A pool robot has to weigh almost nothing under water. Six equal buoyancy blocks, spread through its flooded hull, do part of that; each should displace at least 70 cm³ of water, down to 3 m deep, for years.

Each place offers two upright plastic pegs, 60 mm apart and 15 mm high, 4.4 mm across at the foot and tapering 1° a side. Around them there is room for a block 104 mm long and 28 mm wide, centred on the pegs. In the tightest place the ceiling is 43 mm above the seat, in the roomiest 51 mm. The blocks are pushed on by hand during assembly, before the parts above them go in. They must not rattle or drift away, and no screws or glue should be needed. 120,000 a year.

Only foam with closed, rigid cells keeps its volume at 3 m and does not soak full. It is blown in a closed mould from a weighed charge, so every block has the same density and lift.

The block is 90 × 22 × 42. With its draft, rounded corners and holes it displaces about 79 cm³, which is 0.77 N of lift before its own weight.

Two holes, 3.6 across and 16 deep, go over the pegs. The pegs are 0.2 to 0.8 thicker than that, so the foam grips them without glue. The height does the rest: under ceilings of 43 to 51 the block can rise by 1 to 9, less than the 15 of the pegs, so it cannot float off even if the grip relaxes.

The sides draft 1° and the upright corners have a radius of 4. The top edge is rounded by 2, because sharp foam edges crumble when the block is pushed in.

The part in CadQuery (millimetres):

```python
"""Float. It is pressed on two pegs, and has too little room above it to leave them."""

import cadquery as cq

FLOAT, FLOAT_PEG, FLOAT_PEG_PITCH = (90, 22, 42), (4.4, 15), 60

outline = cq.Sketch().rect(FLOAT[0], FLOAT[1]).vertices().fillet(4)

foam = (
    cq.Workplane("XY")
    .placeSketch(outline)
    .extrude(FLOAT[2], taper=1)
    .faces(">Z")
    .edges()
    .fillet(2)
)

peg_holes = (
    cq.Workplane("XY")
    .rarray(FLOAT_PEG_PITCH, 1, 2, 1)
    .circle(FLOAT_PEG[0] / 2 - 0.4)
    .extrude(FLOAT_PEG[1] + 1)
)

result = foam.cut(peg_holes)
```
